- Rotor of a small centrifugal pump for crop spray: 20 L/min at about 2 bar, 14,000 rpm, 0.1 N m.
- Datum: the chamber's front wall is z = 0, with a 17 mm inlet in its middle; z points to the motor.
- Chamber: 14.6 mm radius at its narrowest, closed behind at z = 15.5, where a cup of 12 mm radius goes on.
- Turns on a fixed ceramic spindle, 5 mm. The spindle's head, 9 mm across, ends at z = 3.3; the cup's floor is at z = 51.5.
- Carries a magnet ring: 10.1 mm bore, 22 mm outside, z = 25.5 to 49.5, glued on.
- Everything runs wet, in pesticide and fine grit.
- 40,000 a year.

At 14,000 rpm a 28 mm wheel has a tip speed of 20.5 m/s, which should give the 2 bar; a test must confirm it. It clears the chamber by 0.6 mm.

This piece is wheel and bearing in one, running on the spindle with 0.1 mm of play. Nylon would swell and seize there. PPS with 40 % glass hardly takes up liquid and stands the chemicals, and it moulds well.

Six straight vanes, 1.8 mm thick and 11 mm tall, stand on an open back plate. They start at 7 mm radius, clear of the spindle's head. Without a front plate grit passes freely, and the mould opens along the axis.

The hub runs from z = 3.5 to 51.2, so it floats 0.5 mm between head and cup. The magnet slides over its slightly tapered tail up to a shoulder. The bore is cored from both ends, then drilled to 5.1 mm so it is straight.

CAD program (build123d, mm):

```python
"""Impeller. Here the chamber's front wall lies at z = 42.5, not at 0; z points to the motor."""

import math
from build123d import *

ADD = Mode.ADD
CUT = Mode.SUBTRACT
ASIDE = Mode.PRIVATE
DRAFT = 1
PUMP_JOINT = 58
IMPELLER_D = 28
SPINDLE_D = 5


def sin(a):
    return math.sin(math.radians(a))


def tan(a):
    return math.tan(math.radians(a))


def outline(points, r=0):
    """A flat face through points (x, y) or (x, y, corner radius), facing +z."""
    if sum(a[0] * b[1] - a[1] * b[0] for a, b in zip(points, points[1:] + points[:1])) < 0:
        points = points[::-1]
    spots, corners = [Vector(p[0], p[1]) for p in points], []
    for k, p in enumerate(spots):
        radius = points[k][2] if len(points[k]) > 2 else r
        a, b = (spots[k - 1] - p).normalized(), (spots[(k + 1) % len(spots)] - p).normalized()
        half = a.get_angle(b) / 2
        corners.append([p + a * (radius / tan(half)), p + (a + b).normalized() * (radius / sin(half) - radius), p + b * (radius / tan(half))] if radius else [p])
    edges = []
    for here, there in zip(corners, corners[1:] + corners[:1]):
        edges += [Edge.make_three_point_arc(*here)] if len(here) > 1 else []
        edges += [Edge.make_line(here[-1], there[0])] if (here[-1] - there[0]).length > 1e-6 else []
    return Face(Wire(edges))


def rect(x0, x1, y0, y1, r=0):
    return outline([(x0, y0), (x1, y0), (x1, y1), (x0, y1)], r)


def pad(face, z0, z1, draft=DRAFT, on=Plane.XY, mode=ADD):
    """Extrudes a sketch from z0, where it has its true size, to z1; it narrows by the draft."""
    sketch = on.location * Pos(0, 0, z0) * face
    return extrude(sketch if z1 > z0 else -sketch, abs(z1 - z0), taper=draft, mode=mode)


def turned(points, at=Location(), mode=ADD):
    """Revolves a profile of (radius, height) about the z axis of a place."""
    return revolve(at * Plane.XZ.location * outline(points), Axis(at), mode=mode)


def seat(point, up):
    """The place of a screw: its head bears at the point and looks up."""
    return Plane(origin=point, z_dir=up).location


def seats(spots, z, up=1, on=Plane.XY):
    return [on.location * Pos(*spot, z) * Rot(0 if up > 0 else 180, 0, 0) for spot in spots]


def holes(places, d, depth, start=0, **finish):
    """Drilled holes under the places; finish: countersink, ream, or tap with tap_depth."""
    return [dict(at=(place * Pos(0, 0, -start)).position, along=-Plane(place).z_dir, d=d, depth=depth, **finish) for place in places]


def drill(drilled):
    tools = []
    for h in drilled:
        r, wide, depth = h["d"] / 2, h.get("tap", h.get("ream", 0)) / 2, h["depth"]
        full = h.get("tap_depth", depth - 0.5)
        sink, bore = h.get("countersink", 0) / 2, wide or r
        mouth = ([(sink, -1), (sink, 0), (bore, sink - bore)] if sink else [(bore, -1)]) + [(wide, full), (r, full)] * bool(wide)
        tools.append(turned([(0, -1), *mouth, (r, depth), (0, depth + r * tan(31))], seat(h["at"], h["along"]), ASIDE))
    add(tools, mode=CUT)


ORIGIN = [(0, 0)]
IMPELLER_Z, IMPELLER_BACK, MAGNET_Z = (46, 93.7), PUMP_JOINT - 3.5, (68, 92)


def impeller_moulding():
    back = IMPELLER_BACK
    with BuildPart() as impeller:
        turned([(2.05, back), (2.3, IMPELLER_Z[0]), (4.8, IMPELLER_Z[0]), (5, back), (IMPELLER_D / 2, back), (IMPELLER_D / 2, back + 2.2), (5.6, back + 2.2), (5.4, MAGNET_Z[0]), (5, MAGNET_Z[0]), (4.75, IMPELLER_Z[1]), (2.45, IMPELLER_Z[1])])
        vane = pad(rect(7, IMPELLER_D / 2 - 0.3, -0.9, 0.9), back, 43.5, mode=ASIDE)
        add([Rot(0, 0, 60 * k) * vane for k in range(6)])
    return impeller.part


def impeller_holes():
    return holes(seats(ORIGIN, IMPELLER_Z[1]), SPINDLE_D + 0.1, IMPELLER_Z[1] - IMPELLER_Z[0] + 1)


blank = impeller_moulding()
drilled = impeller_holes()

with BuildPart() as piece:
    add(blank)
    drill(drilled)

result = piece.part
```
